We need the base of a processor's heat sink: it takes 125 W from the lid and passes it to fins on its upper side.

All positions are from the lid's centre; the lid is 70 mm along the air (x) and 50 mm across (y).
- Clamping nuts: 7 mm shanks at (0, ±34.5), with 9.5 mm shoulders that press down on the base with up to 670 N each. The shoulders suit a 3.5 mm base.
- The processor's plastic carrier, under the base, sends up two 8.9 mm bushes at (47.5, 34.5) and (-47.5, -34.5). It also sends up two blocks, 10.4 mm wide, centred on y = -34.5 and 34.5, which start at x = 41.3 and -41.3 and run outward.
- Memory modules stand at y = 45.2 and -46.3. Along the air, 60 mm is free each way.

The fins are 28.5 mm high copper strip, soldered on. Air comes in at up to 35 °C. Quantity: 50,000 a year.

Heat has to spread from a 70 x 50 mm lid to fins over a much larger area, through 3.5 mm. Copper does that about twice as well as aluminium of the same thickness, and it solders directly to the fins.

The plate is 108 x 87 mm, which leaves at least 1.7 mm to the memory. The nuts pull 9.5 mm outside the lid's edge. Their 670 N bends the plate there with 6,400 N·mm; over the full 108 mm width that is about 29 MPa, more close to the nut.

Holes of 7.3 mm pass the nuts and leave their shoulders a seat. Two 9 mm holes take the bushes. At the other two corners, notches 11 mm wide, open to the ends, clear the carrier's blocks by 0.3 mm.

It is blanked from strip and drilled. The underside is then ground flat, because any gap over the lid would have to be filled with grease.

CAD program (CadQuery, mm):

```python
"""Front sink base. x and y are from the lid's centre; z = 0 is 14.5 mm below the lid's top, where the base's underside lies."""

import cadquery as cq

SIDES = (1, -1)
BOARD_Z = 5
BOARD_T = 2
DECK = BOARD_Z + BOARD_T
SINK_Z = DECK + 7.5
SINK_T = 3.5
SINK_L = 108
SINK_W = (87, 102)
STUD_Y = 34.5
POST_X = 47.5
CLIP_X = 45
POSTS = [(s * POST_X, s * STUD_Y) for s in SIDES]
NUT_D = 7

width = SINK_W[0]

clip_slot = (
    cq.Workplane("XY", origin=(CLIP_X - 4, -STUD_Y, SINK_Z))
    .box(SINK_L - (CLIP_X - 4), 11, SINK_T, centered=(False, True, False))
    .edges("|Z")
    .fillet(1.5)
)

base = (
    cq.Workplane("XY", origin=(0, 0, SINK_Z))
    .box(SINK_L, width, SINK_T, centered=(True, True, False))
    .edges("|Z")
    .fillet(2.5)
    .cut(clip_slot)
    .cut(clip_slot.rotate((0, 0, 0), (0, 0, 1), 180))
    .faces(">Z")
    .workplane(origin=(0, 0, 0))
    .pushPoints(POSTS)
    .hole(9)
    .faces(">Z")
    .workplane(origin=(0, 0, 0))
    .pushPoints([(0, STUD_Y), (0, -STUD_Y)])
    .hole(NUT_D + 0.3)
)

result = base
```
